- Closes the housing of a radio tag reader at the front of a load port's stage, and carries the reader. The tag is in the box above; the reader works at 134 kHz through this lid.
- Datum: the wafer axis; y toward the tool.
- Housing: 154 mm wide, from y −242 to −162, front and side walls 13 mm thick. The stage continues behind it at the same level.
- A pin with a Ø16 foot stands on the stage at y −120.
- The load plane, where carriers come down, is 4 mm above the housing's top.
- Reader: 110 × 44 × 14 mm, 90 g, centred at y −203, with M3 threads at x −46, −33 and 33, y −208.5.
- A hand may lean on it.
- Clean room; 300 a year.

Metal would screen the reader from the tag, so the lid is black acetal, milled from sheet. It needs no paint that could chip.

Only 4 mm is free under the load plane. A thickness of 3 mm leaves 1 mm, and still gives the countersunk M3 heads their depth. The two rear screws are countersunk like the rest, because button heads would stand 0.65 mm above that plane, in the way of a carrier. They sit at y −135: at y −132 their countersinks would cut 0.9 mm into the rounded rear edge. The reader hangs directly under it on three screws, as close to the tag as the housing allows.

The lid is 160 mm wide and overlaps the housing by 3 mm at each side and 1 mm in front, which covers the joint. It runs back to y −128.5, so it also bridges the seam between housing and stage. That leaves 0.5 mm to the pin's foot, which begins at y −128: with no gap there, a lid milled slightly too long would press on the pin. Ten screws, the two rear ones among them, hold it down along both pieces, because a thin plastic plate of this size would otherwise lift between them. The upper edge is rounded by 1 mm for the hand. The stage's designer is asked to move the M3 threads of the two rear screws, at x ±40, from y −132 to −135.

CAD program (FreeCAD, mm):

```python
"""Reader lid."""

import FreeCAD as App
import Part
from FreeCAD import Vector

CLEAR = {2.5: 2.9, 3: 3.4, 4: 4.5, 5: 5.5, 6: 6.6, 8: 9}
FLAT_HEAD = 2.24  # ISO 10642: head diameter over thread diameter


def both(half, middle=0):
    return (middle - half, middle + half)


def spots(x, y, z):
    """Every point that these coordinates give; each is one number or several."""
    xs, ys, zs = [v if isinstance(v, tuple) else (v,) for v in (x, y, z)]
    return [Vector(a, b, c) for a in xs for b in ys for c in zs]


def clear(shape, kind, m, points, grip):
    for p in points:
        shape = shape.cut(Part.makeCylinder(CLEAR[m] / 2, grip, p))
        if kind == "Flat":
            depth = (FLAT_HEAD - 1) * m / 2
            shape = shape.cut(Part.makeCone(m / 2, FLAT_HEAD * m / 2, depth, p + Vector(0, 0, grip - depth)))
    return shape


STAGE_TOP = -4
HOUSING_R = 8
LID_W, LID_Y, LID_T, LID_EDGE_R = 160, (-243, -128.5), 3, 1  # the pin's foot begins at y -128
LID_REAR_SCREWS = ("Flat", 3, spots(both(40), -135, STAGE_TOP), LID_T)  # countersinks clear of the rounded rear edge
LID_STAGE_SCREWS = ("Flat", 3, spots(both(33), -145, STAGE_TOP) + spots(both(75), -152, STAGE_TOP), LID_T)
LID_SCREWS = ("Flat", 3, spots(both(72.5), -184.5, STAGE_TOP) + spots(both(28.5), -235.5, STAGE_TOP), LID_T)
READER_SCREWS = ("Flat", 3, spots((-46, -33, 33), -208.5, STAGE_TOP), LID_T)


def upright_edges(shape, y):
    return [e for e in shape.Edges if e.BoundBox.ZLength > LID_T / 2 and abs(e.CenterOfMass.y - y) < 0.01]


lid = Part.makeBox(LID_W, LID_Y[1] - LID_Y[0], LID_T, Vector(-LID_W / 2, LID_Y[0], STAGE_TOP))
lid = lid.makeFillet(HOUSING_R, upright_edges(lid, LID_Y[0]))
lid = lid.makeFillet(HOUSING_R / 2, upright_edges(lid, LID_Y[1]))
lid = lid.makeFillet(LID_EDGE_R, [e for e in lid.Edges if e.CenterOfMass.z > STAGE_TOP + LID_T - 0.01])
for screws in (LID_REAR_SCREWS, LID_STAGE_SCREWS, LID_SCREWS, READER_SCREWS):
    lid = clear(lid, *screws)

result = lid
Part.show(result)
```
